We need one half of a kettle's gooseneck spout, split on its plane of symmetry; the other half mirrors it. Quantity: 200,000 a year.

Measure outward from the kettle's axis and up from the hob. The wall's radius is 95 mm at a height of 34 mm, 92 mm at 50 mm and 88.5 mm at 78 mm. The root is welded to it and must enclose a patch of strainer holes that spans 31 mm sideways and runs from 36 to 53 mm up.

At the tip lies a domed flap, 28 x 22 mm, centred 148 mm out. Its hinge pin is 133 mm out and 133 mm up, and it slopes 5° down outward. The lip must stand above the kettle's mouth, at 126 mm. A hinge leaf, 7 mm wide, is welded to the spout's back; its toe lies 9 mm from the pin's axis, measured along the leaf. Its underside passes 2.3 mm from the pin's axis and falls toward the kettle at 53°.

It carries boiling water and is seen from all sides.

A tube bulged from the tip's size to the root's would stretch to 2.8 times its girth, so the spout is pressed as halves in 0.6 mm 304 stainless, trimmed and welded. Parting on the plane of symmetry leaves no undercut.

The root is 44 mm across outside and 42.8 mm inside, enough to enclose the strainer patch. A short straight meets the wall, and its edge is trimmed to the wall's curve for the weld. A small ring, 1.8 mm wide, runs round the root.

From there round sections narrow to 15.5 mm at the tip, while the centre line climbs steeply and then leans outward to pour. The lip is cut to a shallow arc that follows the flap's dome, at about 134 mm, so it stands above the mouth.

The back has a flat land for the hinge leaf. It runs 0.5 mm past the leaf's toe and then ramps out at 20° into the round.

The model, in CadQuery:

```python
"""Spout left."""

import math
import cadquery as cq

WALL = 0.6
BODY_R, HEEL_R = 97.5, 15
LAP_R, SEAM_Z = BODY_R - WALL, 20  # the bell is pushed into the base's rim down to the heel, and welded there, clear of the hob
SHOULDER_R, SHOULDER_Z = 100, 45  # the shoulder is part of a ball
SEAT_Z = 126
MOUTH_R, THROAT = 52, 9  # the mouth is drawn inward
BODY = [(LAP_R, HEEL_R, 0), (LAP_R - 10, SEAM_Z + 1, 10), (180.5, 66, -90), (38.7, 77.5, 49.5), (0, SHOULDER_Z, SHOULDER_R),
        (57.7, SEAT_Z - 3, 3), (MOUTH_R + 2.5, SEAT_Z - 2.5, 2.5), (MOUTH_R, SEAT_Z - THROAT, 0)]
SPOUT = [(-93.5, 56, 44, 8), (-103, 60, 41.5, 25), (-111, 67, 38, 43), (-117, 75.5, 32.5, 57), (-122, 85.5, 27, 67),
         (-126, 97, 22.5, 70), (-130.5, 109.5, 19, 67), (-136.5, 121.5, 16.5, 57), (-143.5, 130.5, 15.5, 48), (-154, 141, 15.5, 43)]
BEAD_W, BEAD_H, SOCKET = 1.8, 0.4, 12  # ring round the root, and the straight that meets the wall
PIN_X, PIN_Z = -133, 133
FLAP_TILT = 5
FLAP_L = 28
FLAP_W = 22
LIP = [(-35, 2.6), (-14, 2.55), (-1, 1.7)]  # the spout's lip, seen from the side, follows the dome that lies on it
LUG_W = 7
LUG_L = 9
LUG_RISE = 53
LUG_H = 2.3
LAND_L, LAND_RAMP = LUG_L + 0.5, 20  # the land runs out past the leaf's toe at so many degrees


def at_pin(turn):
    """The side view with its origin on the pin, turned about the pin."""
    turn = math.radians(turn)
    return cq.Plane((PIN_X, 0, PIN_Z), (math.cos(turn), 0, -math.sin(turn)), (0, -1, 0))


def tangents(rows):
    """The straights of a course, each as its two ends."""
    straights = []
    for (x0, y0, r0), (x1, y1, r1) in zip(rows, rows[1:]):
        way = math.atan2(y1 - y0, x1 - x0) - math.asin((r1 - r0) / math.hypot(x1 - x0, y1 - y0))
        right = cq.Vector(math.sin(way), -math.cos(way))
        straights.append((cq.Vector(x0, y0) + right * r0, cq.Vector(x1, y1) + right * r1))
    return straights


def filled(rows, level):
    """The solid of revolution between a course and a level."""
    straights = tangents(rows)
    first, last = straights[0][0], straights[-1][1]
    profile = cq.Workplane("XZ").moveTo(first.x, first.y).lineTo(straights[0][1].x, straights[0][1].y)
    for (a, b), (c, d), (x, y, r) in zip(straights, straights[1:], rows[1:]):
        outward = ((b - a).normalized() - (d - c).normalized()).normalized()
        middle = cq.Vector(x, y) + outward * abs(r)
        profile = profile.threePointArc((middle.x, middle.y), (c.x, c.y)).lineTo(d.x, d.y)
    return (
        profile.lineTo(last.x, level)
        .lineTo(first.x, level)
        .close()
        .revolve(360, (0, 0, 0), (0, 1, 0))
    )


def across_spout(x, z, _, rise):
    rise = math.radians(rise)
    return cq.Plane((x, 0, z), (0, -1, 0), (-math.cos(rise), 0, math.sin(rise)))


def spout_form(inset=0):
    """The untrimmed spout as a solid."""
    root, r = across_spout(*SPOUT[0]), SPOUT[0][2] / 2 - inset
    rings = [cq.Workplane(across_spout(*row)).circle(row[2] / 2 - inset).val() for row in SPOUT]
    socket = (
        cq.Workplane(cq.Plane(root.origin, root.xDir, root.yDir))
        .moveTo(r, 0)
        .lineTo(0, 0)
        .lineTo(0, SOCKET)
        .lineTo(r, SOCKET)
        .lineTo(r, BEAD_W)
        .threePointArc((r + BEAD_H, BEAD_W / 2), (r, 0))
        .close()
        .revolve(360, (0, 0, 0), (0, 1, 0))
    )
    # land for the lug
    ramp = math.radians(LAND_RAMP)
    toe_x, toe_y = LAND_L + inset * math.tan(ramp / 2), -LUG_H - inset
    out_x, out_y = toe_x + LUG_L * math.cos(ramp), toe_y + LUG_L * math.sin(ramp)
    land = (
        cq.Workplane(at_pin(LUG_RISE))
        .polyline([(-LUG_L, toe_y), (toe_x, toe_y), (out_x, out_y), (-LUG_L, out_y)])
        .close()
        .extrude(LUG_W, both=True)
    )
    return cq.Workplane(obj=cq.Solid.makeLoft(rings)).union(socket).cut(land)


def make_spout_left():
    """The half on the +y side, trimmed from the side to meet the body's wall and the flap's underside."""
    root, r = across_spout(*SPOUT[0]), SPOUT[0][2] / 2 - WALL
    wall = filled([*BODY[:-2], (0, SEAT_Z, 0)], 0).val()
    reach = root.zDir * (2 * SOCKET)
    saddle = []
    for angle in (0, 45, 70, 90, 110, 135, 180):
        angle = math.radians(angle)
        point = root.toWorldCoords((-r * math.sin(angle), r * math.cos(angle)))
        inside = cq.Edge.makeLine(point + reach, point - reach).intersect(wall)
        meeting = min(inside.Vertices(), key=lambda v: v.X)
        saddle.append((meeting.X, meeting.Z))

    edge = cq.Edge.makeSpline([cq.Vector(x, z) for x, z in saddle])
    first = edge.startPoint() - edge.tangentAt(0) * 3
    last = edge.endPoint() + edge.tangentAt(1) * 3
    body_side = (
        cq.Workplane("XZ")
        .spline(saddle)
        .lineTo(last.x, last.y)
        .lineTo(last.x + 2 * SOCKET, last.y)
        .lineTo(first.x + 2 * SOCKET, first.y)
        .lineTo(first.x, first.y)
        .close()
        .extrude(BODY_R, both=True)
    )
    flap_side = (
        cq.Workplane(at_pin(-FLAP_TILT))
        .moveTo(*LIP[0])
        .threePointArc(LIP[1], LIP[2])
        .lineTo(LIP[-1][0], FLAP_L)
        .lineTo(LIP[0][0], FLAP_L)
        .close()
        .extrude(FLAP_W, both=True)
    )
    right_side = cq.Workplane("XZ").rect(4 * BODY_R, 4 * BODY_R).extrude(BODY_R)
    return spout_form().cut(spout_form(WALL)).cut(right_side).cut(body_side).cut(flap_side)


result = make_spout_left()
```
